Wanted: the screw that closes a prosthetic finger by drawing in a bronze nut, and holds the grip with the motor off. Measure from the front of the motor plate, forward to the fingertip. A bronze ring (bore 6, outside 9) lies from 0 to 0.8 mm and a thrust ball bearing 4 × 9 × 4 from 1.85 to 5.85 mm. Grip pulls the screw forward with 150 N; opening pushes it back as hard. Behind the plate's face follow a bearing 4 × 7 × 2 from −0.2 to −2.2 mm and a gear with a 3.98 mm bore to −6.6 mm, then an M3 nut 2.4 mm thick. The gear brings 45 N mm. The No. 6-32 nut is 8 mm long; its rear end travels from 27.6 mm, finger open, to 6.0 mm, and a link's eye then comes back to 32.9 mm. Grease is the only protection from damp. 1,600 a year.

Holding without current depends on the thread. No. 6-32 has a lead angle of 4.8°, below the 6.6° friction angle of greased metal, so the nut cannot drive the screw.

It is turned from stainless 303. An 8.6 mm collar, 1 mm thick, fits between thrust bearing and ring with 0.05 mm of play, and passes the grip to one and the push of opening to the other. Ahead of it a 3.99 mm journal centres the thrust bearing.

Behind the collar a 5.5 mm shoulder reaches through the ring to the small bearing. The gear is pressed on the 4 mm journal, and the nut on the M3 stud clamps gear and bearing ring against that shoulder.

The thread ends 32.35 mm ahead of the plate, clear of the link, and still holds about 4 mm of the open finger's nut. Its 2.5 mm root sees 150 / 4.9 = 31 MPa.

CAD program (FreeCAD, mm):

```python
"""Finger lead screw."""

import FreeCAD as App
import Part
from FreeCAD import Vector

PLATE_T = 2
BEARING_BORE = 4
FINGER_THRUST = (4, 9, 4)
THRUST_RING, END_PLAY = (6, 9, 0.8), 0.05  # a bronze ring takes the push of opening into the motor plate: 5 MPa at a 150 N stall
LEAD_D = 3.505
LEAD_ROOT = 2.5
LEAD_LENGTH = 31.5
RELIEF = 1.7
COLLAR_D, COLLAR, COLLAR_Z = 8.6, 1, THRUST_RING[2] + END_PLAY  # the collar lies between thrust bearing and ring
SHOULDER_D, SHOULDER = 5.5, COLLAR_Z + 0.2  # it reaches through the ring to the MR74's inner ring
FINGER_SEAT = COLLAR + 2.5
GEAR_W = 3
GEAR_GAP = 0.4
WHEEL_HUB = 1.2


def turn(profile):
    """Revolves corners (diameter, z) about Z."""
    points = [Vector(d / 2, 0, z) for d, z in profile]
    face = Part.Face(Part.makePolygon(points + points[:1]))
    return face.revolve(Vector(0, 0, 0), Vector(0, 0, 1), 360)


def lead_profile(length, journal_d, seat):
    """From the collar over journal, relief and thread to the tip; the collar's rear face is at z = 0."""
    return [(journal_d, COLLAR), (journal_d, seat - 0.3), (journal_d - 0.2, seat), (LEAD_ROOT, seat), (LEAD_ROOT, seat + RELIEF), (LEAD_D, seat + RELIEF),
            (LEAD_D, length - 0.5), (LEAD_ROOT, length), (0, length)]


JOURNAL = COLLAR_Z + PLATE_T + GEAR_GAP + GEAR_W + WHEEL_HUB  # from the collar to the nut
STUD = 2.7
THRUST_JOURNAL_D = FINGER_THRUST[0] - 0.01  # g6

result = turn([(0, -JOURNAL - STUD), (2.3, -JOURNAL - STUD), (3, 0.35 - JOURNAL - STUD), (3, -JOURNAL), (2.3, -JOURNAL), (2.3, 1 - JOURNAL), (BEARING_BORE - 0.4, 1 - JOURNAL),
               (BEARING_BORE, 1.3 - JOURNAL), (BEARING_BORE, -SHOULDER), (SHOULDER_D, -SHOULDER), (SHOULDER_D, 0), (COLLAR_D, 0), (COLLAR_D, COLLAR),
               *lead_profile(LEAD_LENGTH, THRUST_JOURNAL_D, FINGER_SEAT)])
Part.show(result)
```
